The head of a torch cleaner is a frame of two level plates, 68 mm wide, 78 mm deep and 8 mm thick, with rear corners rounded to 3 mm, 190 mm apart over their outer faces. An 8 mm front plate closes its front and a separate 2 mm cover its left side. Your part closes the right side and the back. M4 threads wait in the right edges of both plates, 12 and 54 mm ahead of their rear edge and 4 mm from the outer faces. On the back hang a valve block (340 g), its middle 28 mm above the frame's lower face, and a sprayer (600 g) at 116 mm. Each has two M4 threads facing the frame, 40 mm apart on a level line. Five air hoses of up to 4.5 mm run from the valve block into the head. Anti-spatter fluid drips here. 150 a year.

Two walls at a right angle are one sheet with one bend. I use 2 mm DC01, laser cut, bent and powder coated against the fluid.

The side is 88 mm deep and reaches forward to the face of the front plate, so it hides the plates' joint. The back is 72 mm wide and covers the edge of the left cover. Both are 190 mm high.

Four 4.5 mm holes in the side meet the threads in the plates. Four more in the back take the screws of valve block and sprayer. Those go in from inside, so both units are mounted before the jacket goes on. An 18 mm hole behind the valve block passes the five hoses with room to spare.

The back has no screws of its own into the frame. It hangs from the bend and leans on the plates' edges, which is enough for 0.94 kg.

CAD program (OpenSCAD, mm):

```openscad
/* Jacket. z = 0 is the floor, 402 mm under the frame's lower face; the frame's middle is at x = 0 and its rear edge at y = 18. Its front looks along -y, its right side along +x. */

$fn = 96;
eps = 0.01;

CLEARANCE = 4.5;  // for M4
PANEL_T = 2;
POST_TOP = 402;
TOWER_HALF = 34;
TOWER_Y = [-60, 18];
TOWER_TOP = 592;
TOWER_T = 8;
TOWER_FACE = TOWER_Y[0] - TOWER_T;
TOWER_PLATES = [POST_TOP, TOWER_TOP - TOWER_T];
JACKET_SCREWS_Y = [-36, 6];
SPRAYER_Z = 518;
VALVES_Z = 430;
VALVES_D = 18;
UNIT_SCREWS_X = [-20, 20];

half = TOWER_HALF + PANEL_T;
back = TOWER_Y[1] + PANEL_T;

function arc(centre, r, from, to, steps = $fn / 4) =
    [for (i = [0:steps])
        let (a = from + (to - from) * i / steps)
        centre + r * [cos(a), sin(a)]];

// A strip of sheet, bent at a radius of its thickness.
module folded(t, width) {
    bend = [half - 2 * t, back - 2 * t];
    linear_extrude(width)
        polygon(concat(
            [[half, TOWER_FACE]],
            arc(bend, 2 * t, 0, 90),
            [[-half, back], [-half, back - t]],
            arc(bend, t, 90, 0),
            [[half - t, TOWER_FACE]]
        ));
}

module side_hole(y, z, d) {
    translate([half - PANEL_T - eps, y, z])
        rotate([0, 90, 0])
            cylinder(d = d, h = PANEL_T + 2 * eps);
}

module back_hole(x, z, d) {
    translate([x, back + eps, z])
        rotate([90, 0, 0])
            cylinder(d = d, h = PANEL_T + 2 * eps);
}

difference() {
    translate([0, 0, POST_TOP])
        folded(PANEL_T, TOWER_TOP - POST_TOP);

    for (z = TOWER_PLATES, y = JACKET_SCREWS_Y)
        side_hole(y, z + TOWER_T / 2, CLEARANCE);

    for (z = [SPRAYER_Z, VALVES_Z], x = UNIT_SCREWS_X)
        back_hole(x, z, CLEARANCE);

    back_hole(0, VALVES_Z, VALVES_D);
}
```
